Datum: the dial's axis and this part's front face; x across, y along, depths measured rearward.

- Job: closes the sensor case of an oven thermostat, carries the switch and earths the metalwork.
- Case behind it: end walls with outer faces at y = ±27, floor 41.4 wide in x, underside at depth 24.2. Pegs 3 wide on the walls at x = ±16.5 reach the datum face. This part must hold the case shut.
- Bracket in front: two tenons, 6 x 1, at (±19, 0), to be staked.
- Switch in front: four 2.9 mm screws at (±14, ±13.5). Its 25 wide end reaches y = -37 and needs closing from behind. The switch is open at the back, with live contacts in that end; a loose insulating sheet, the liner, 0.5 thick, lies between it and this part and needs support out to y = -37.
- A 5 mm button slides through on the axis.
- Earth lead: 6.3 x 0.8 push-on receptacle at the +y end, pushed on with 80 N.
- Twist from switch to tenons: 1.5 N m.
- Width available: 50. Surroundings up to 80 C, with kitchen damp.
- 100,000 a year.

The earth tab has to be 0.8 mm thick, so the whole cover is 0.8 mm DC01 steel and the tab is part of the blank. A progressive die pierces and folds it, and zinc plating protects it from damp.

It is a channel 44 mm wide, with skirts that run down outside the case's floor. Four tabs, 5 mm wide, fold about 3 mm under that floor and hold the case without screws. The case's pegs sit in slots at the ends and stop it from shifting.

The 1.5 N m twist puts 1.5 / 0.038 = 39 N on each tenon. On the end of its slot, 0.8 x 1 mm, that is about 50 MPa, which mild steel carries. The button's hole is 6 mm, which leaves 0.5 mm all round. A 25 mm wide tongue runs out to y = -37 under the switch's end. Each skirt also has a 4 mm slot.

CAD program (CadQuery, mm):

```python
"""Cover."""

import cadquery as cq

case_w, case_t, cover_l, cover_t, cover_z = 44, 1, 54, 0.8, 25
cover_bend, vent_x, vent_y, vent_w = 0.5, 20.3, -6, 4
play = 0.3  # beside folded or moulded faces
button_hole, clamp_hole, earth_l = 6, 3.4, 8.5
tab_y, tab_w, tab_l = 22, 5, 4  # the cover's tabs, folded under the case's floor
peg_x, peg_w = 16.5, 3  # on the case's walls, flush in the cover
skirt_h = cover_z - 2 * cover_t
bracket_t = 1
bracket_w = 39
tenon_w = 6
leg_x = (bracket_w - bracket_t) / 2
nose_w = 25
nose_y = -37
clamp_x = 14
clamp_y = -13.5
terminal_w = 6.3


def both_sides(half):
    return [(-x, y) for x, y in reversed(half)] + half


skirt_x = (case_w - cover_t) / 2
clamps = both_sides([(clamp_x, clamp_y), (clamp_x, -clamp_y)])


def channel(length, height):
    """Sheet bent down along both sides, as wide as the case and centred on the origin."""
    outside = cq.Workplane().box(case_w, length, height).edges("|Y and >Z").fillet(cover_bend + cover_t)
    inside = (
        cq.Workplane()
        .box(case_w - 2 * cover_t, length, height)
        .edges("|Y and >Z")
        .fillet(cover_bend)
        .translate((0, 0, -cover_t))
    )
    return outside.cut(inside)


def tab_outline(start, end):
    """A push-on tab along y, with its lead-in and detent hole."""
    tab = (
        cq.Workplane()
        .moveTo(0, (start + end) / 2)
        .rect(terminal_w, end - start)
        .extrude(-cover_t)
        .edges("|Z and >Y")
        .chamfer(1)
    )
    return tab.cut(cq.Workplane().moveTo(0, end - 4.5).circle(0.85).extrude(-cover_t))


def cover_holes():
    """For the button, the clamp screws, the bracket's tenons and the case's pegs; and a slot down each side."""
    return (
        cq.Workplane()
        .circle(button_hole / 2)
        .pushPoints(clamps)
        .circle(clamp_hole / 2)
        .rarray(2 * leg_x, 1, 2, 1)
        .rect(bracket_t + play, tenon_w + play)
        .rarray(2 * peg_x, cover_l, 2, 2)
        .rect(peg_w + play, 2 * case_t + play)
        .pushPoints(both_sides([(vent_x + cover_z, vent_y)]))
        .rect(2 * cover_z, vent_w)
        .extrude(-cover_z)
    )


def cover_ends():
    """The earth tab, and a tongue that carries the liner under the contacts."""
    tongue = (
        cq.Workplane()
        .moveTo(0, (nose_y - cover_l / 2) / 2)
        .rect(nose_w, -cover_l / 2 - nose_y)
        .extrude(-cover_t)
        .edges("|Z and <Y")
        .fillet(1.5)
    )
    return tab_outline(cover_l / 2, cover_l / 2 + earth_l), tongue


def cover_tabs(closed):
    """A pair of tabs, one on each skirt: folded in, or still straight."""
    if closed:
        return (
            channel(tab_w, 2 * cover_t)
            .rotate((0, 0, 0), (0, 1, 0), 180)
            .cut(cq.Workplane().box(2 * (skirt_x - tab_l), 2 * tab_w, 4 * cover_t))
            .translate((0, 0, cover_t - cover_z))
        )
    height = cover_t + tab_l
    return (
        cq.Workplane()
        .pushPoints([(-skirt_x, 0), (skirt_x, 0)])
        .rect(cover_t, tab_w)
        .extrude(-height)
        .translate((0, 0, -skirt_h))
    )


closed = True

cover = channel(cover_l, skirt_h).translate((0, 0, -skirt_h / 2)).cut(cover_holes())
for end in cover_ends():
    cover = cover.union(end)
for y in (-tab_y, tab_y):
    cover = cover.union(cover_tabs(closed).translate((0, y, 0)))

result = cover
```
